We need 1,500 a year of the pivot that joins a trailer mover to its coupling tower. Its lower end is a 36 mm ball that turns and tilts by 12 degrees in a greased acetal seat, under a ring whose throat leaves room for a 24 mm neck. The tower's foot has a 20 mm bore from 20.7 to 41.5 mm above the ball's centre. It is fixed by an M8 screw from above that reaches down to 27 mm, and by an M6 set screw from the side at 27.5 mm whose tip ends 8.5 mm from the axis. The trailer pulls with 1.76 kN and weighs down with 2.94 kN, in rain and dust.

The pull acts at the ball and bends everything above it, so I look for the thinnest section. That is the groove for the side screw, 17 mm across with an M8 thread inside. If the foot gave no support below the groove's upper edge, the moment would be 1,760 N × 30.6 mm = 54 N m, or about 117 MPa. Tempered 42CrMo4 carries that with ample reserve, and hard chrome gives the ball a smooth, rust-free face against the acetal.

All of it is turned from one bar. The 24 mm neck ends in a shoulder at 20.7 mm, on which the foot sits, so the nose weight never hangs on a screw. The stem is 19.95 mm for a close fit. Its groove runs all round, 6.2 mm wide, so the foot can be set at any angle. The ball is cut flat 15.5 mm below its centre.

The part in build123d (millimetres):

```python
"""Ball stud."""

from build123d import *

TAP_DRILL, TAP_RUNOUT = {4: 3.3, 5: 4.2, 6: 5, 8: 6.8}, 4
BALL_D = 36
BALL_FLAT = 15.5
NECK_D = 24
NECK_TOP = 20.7
STEM_D, STEM_TOP, STEM_GROOVE, STEM_PLAY, STEM_TAP = 20, 41, (17, 6.2), 0.05, 17
FOOT_SCREW_Z = 27.5


def outline(points, radius=0):
    """A sketch of a polygon with rounded corners."""
    with BuildSketch() as sketch:
        with BuildLine():
            Polyline(*points, close=True)
        make_face()
        if radius:
            fillet(sketch.vertices(), radius)
    return sketch.sketch


def half_section(points):
    """A profile of (radius, z) points, to be revolved about Z."""
    return Plane.XZ * outline(points)


def disc(d, z=0, at=((0, 0),)):
    """Circles at height z."""
    with BuildSketch(Plane.XY.offset(z)) as sketch:
        with Locations(*at):
            Circle(d / 2)
    return sketch.sketch


stem, (groove, width) = (STEM_D - STEM_PLAY) / 2, STEM_GROOVE
with BuildPart() as stud:
    Sphere(BALL_D / 2)
    split(bisect_by=Plane.XY.offset(-BALL_FLAT))
    revolve(half_section([(0, 0), (NECK_D / 2, 0), (NECK_D / 2, NECK_TOP), (stem, NECK_TOP), (stem, FOOT_SCREW_Z - width / 2), (groove / 2, FOOT_SCREW_Z - width / 2), (groove / 2, FOOT_SCREW_Z + width / 2),
                          (stem, FOOT_SCREW_Z + width / 2), (stem, STEM_TOP - 1), (stem - 1, STEM_TOP), (0, STEM_TOP)]))
    extrude(disc(8, STEM_TOP), -STEM_TAP, mode=Mode.SUBTRACT)  # M8
    extrude(disc(TAP_DRILL[8], STEM_TOP), -STEM_TAP - TAP_RUNOUT, mode=Mode.SUBTRACT)

result = stud.part
```
